- Sets how fast trapped air leaves an air cylinder's end cushion. Heights are from the edge of its seat, a 2.5 mm hole.
- Bore above the seat: 4.5 mm across to height 2.0, thread M5 x 0.5 to 7.8, then 6 mm across to 12.5.
- The trapped air enters this bore from the side, through a 2 mm duct centred at height 1.6, and leaves down through the seat. The needle must not block the duct.
- At 12.5 a retaining ring, 1.5 mm thick with a 4.5 mm hole, limits the needle's rise to 1.5 mm. A circlip lies on that ring, and the needle must stay below it.
- A 3 mm screwdriver reaches in through the middle of the circlip, just past its lugs.
- O-ring 4.2 x 1 seals against the 6 mm bore and holds the setting.
- Wanted: shut at the bottom, about 1.8 mm² open after two turns.
- Air at 12 bar pushes outward; washing water above.
- 1,000 a year.

Washing water reaches the top, so the needle is stainless. Grade 303 cuts cleanly, and cone, thread and head come from one chucking, which keeps them in line with the seat.

The cone grows by 0.5 mm in diameter per millimetre. Two turns lift it by 1 mm and open π/4 x (2.5² - 2²) = 1.8 mm².

The head is 5.9 mm across and ends at 11 mm, so it meets the retaining ring after 1.5 mm, or three turns. At that point 3.5 mm of thread is still engaged. The outward push is 1.2 x 28 mm² = 34 N, little for that thread. The head also carries the O-ring groove.

Above it a 4.2 mm neck passes through the ring. Fully open, its top is at 13.9 mm, just under the circlip at 14. A slot 1 mm wide and 1.2 mm deep takes the screwdriver.

CAD program (build123d, mm):

```python
"""Cushion needle. z = 0 is the circle on which the cone shuts."""

from build123d import *

EDGE = 0.3  # broken edge
PLAY = 0.05  # running and slip fits, off the shaft
NEEDLE_M = 5
NEEDLE_BORE = 6
TIP_D, TIP_L, SHANK_D, CONE_UP = 1.5, 2, 3, 1  # the cone, below and above its seat
THREAD_FROM, THREAD_TO, RELIEF_D = 2.8, 7.4, 4.2  # from the seat
HEAD_FROM, HEAD_TO = 8.5, 11  # from the seat
NEEDLE_GROOVE_D, NEEDLE_GROOVE_W = 4.4, 1.3  # for its O-ring
NECK_D, NECK_L, SLOT_W, SLOT_DEPTH = 4.2, 1.4, 1, 1.2  # the neck stays under the circlip, whose lugs let a 3 mm screwdriver pass
NEEDLE_GROOVE_Z = (HEAD_FROM + HEAD_TO) / 2
ON_BASE = (Align.CENTER, Align.CENTER, Align.MIN)


def half_section(*corners):
    """Half of a round piece's section about z, from (diameter, z) corners."""
    with BuildSketch(Plane.XZ) as section:
        Polygon(*[(d / 2, z) for d, z in corners], align=None)
    return section.sketch


head, flank = NEEDLE_BORE - 2 * PLAY, NEEDLE_GROOVE_W / 2
with BuildPart() as needle:
    revolve(half_section((0, -TIP_L), (TIP_D, -TIP_L), (SHANK_D, CONE_UP), (SHANK_D, THREAD_FROM), (NEEDLE_M - 2 * EDGE, THREAD_FROM),
                         (NEEDLE_M, THREAD_FROM + EDGE), (NEEDLE_M, THREAD_TO), (RELIEF_D, THREAD_TO), (RELIEF_D, HEAD_FROM), (head, HEAD_FROM),
                         (head, NEEDLE_GROOVE_Z - flank), (NEEDLE_GROOVE_D, NEEDLE_GROOVE_Z - flank), (NEEDLE_GROOVE_D, NEEDLE_GROOVE_Z + flank),
                         (head, NEEDLE_GROOVE_Z + flank), (head, HEAD_TO), (NECK_D, HEAD_TO), (NECK_D, HEAD_TO + NECK_L), (0, HEAD_TO + NECK_L)), Axis.Z)
    with Locations((0, 0, HEAD_TO + NECK_L - SLOT_DEPTH)):
        Box(NEEDLE_BORE, SLOT_W, SLOT_DEPTH, align=ON_BASE, mode=Mode.SUBTRACT)

result = needle.part
```
